This bracket joins a stepping motor to the rear end of a small ball screw, under the arm of a wire EDM. A bearing pair at the screw's far end takes all thrust.

Datum: the screw's axis, and the plane of the motor's face; distances run toward the screw.

1. Motor: 57 mm square, 1.05 kg, 1.2 N m. Its spigot is 38.1 mm in diameter and 1.6 mm high, with four M4 screws on a 47.14 mm square. The screws reach 7 mm past the face, and the 8 mm shaft reaches 21 mm.
2. Screw: its 8 mm end starts at 26 mm. A bearing of 10 x 26 x 8 mm sits on it from 48 to 56 mm and must be free to float.
3. A clamping coupling, 25 mm in diameter, lies from 10 to 40 mm. Its screws are tightened from below.
4. The bracket hangs from a flat iron face 36 mm above the axis.
5. A slide passes 35 mm below the axis, and the opening is 84 mm wide.
6. Yearly need: 100.

Motor and bearing have to share one axis, or the coupling bends at every turn. I therefore mill one block of aluminium 6061 and bore the 38.1 mm spigot seat and the 26 mm bearing seat from the same side in one setting. Aluminium keeps the hanging part light and quick to mill.

The block is 58 mm long, 64 mm wide and 65 mm high. It ends 29 mm below the axis, 6 mm clear of the slide. A pocket from 8 to 45 mm, open below and at both sides, houses the coupling and lets a key reach its screws.

This leaves an 8 mm wall for the motor, enough for the 7 mm reach of its screws, and a 13 mm wall for the bearing. The 8 mm bearing has 3 mm of free seat on one side and 2 mm on the other, so the screw can grow. The 12 mm roof over the pocket takes four M5 screws from below.

CAD program (CadQuery, mm):

```python
"""Taper bracket."""

import cadquery as cq

UV_BRIDGE = 36
UV_BRACKET = (-548, -490)
UV_COUPLING_ROOM = (8, 45)

NEMA_23_FLANGE = 5
NEMA_23_SQUARE = 47.14
NEMA_23_SPIGOT = 38.1
BEARING_6000 = (10, 15.1, 26, 8)
PITCH = {4: 0.7}
CLEARANCE = {5: 5.5}

# diameter, length, grip
TAPER_BRACKET_SCREW = (5, 20, 12)
TAPER_MOTOR_SCREW = (4, 12, NEMA_23_FLANGE)


def make_taper_bracket():
    """A NEMA 23 mount, in line with the bore in which the screw's rear 6000 floats"""
    length = UV_BRACKET[1] - UV_BRACKET[0]
    room_start, room_end = UV_COUPLING_ROOM
    d, _, grip = TAPER_BRACKET_SCREW
    bridge_bottom = UV_BRIDGE - grip

    # The side profile, with the coupling room open below
    part = (
        cq.Workplane("XZ")
        .polyline([
            (0, -29), (room_start, -29), (room_start, bridge_bottom), (room_end, bridge_bottom),
            (room_end, -29), (length, -29), (length, UV_BRIDGE), (0, UV_BRIDGE),
        ])
        .close()
        .extrude(32, both=True)
    )

    spigot = cq.Workplane("YZ").circle(NEMA_23_SPIGOT / 2).extrude(room_start)
    bearing = cq.Workplane("YZ").circle(BEARING_6000[2] / 2).extrude(length)

    # Clearance holes through the bridge
    bracket_holes = (
        cq.Workplane("XY", origin=(0, 0, bridge_bottom))
        .pushPoints([(x, y) for x in (17, 36) for y in (-23, 23)])
        .circle(CLEARANCE[d] / 2)
        .extrude(grip)
    )

    # Threads for the motor, with room for the lead of the tap
    d, screw_length, grip = TAPER_MOTOR_SCREW
    motor_holes = (
        cq.Workplane("YZ")
        .rarray(NEMA_23_SQUARE, NEMA_23_SQUARE, 2, 2)
        .circle(d / 2)
        .extrude(screw_length - grip + 3.5 * PITCH[d])
    )

    return part.cut(spigot).cut(bearing).cut(bracket_holes).cut(motor_holes)


result = make_taper_bracket()
```
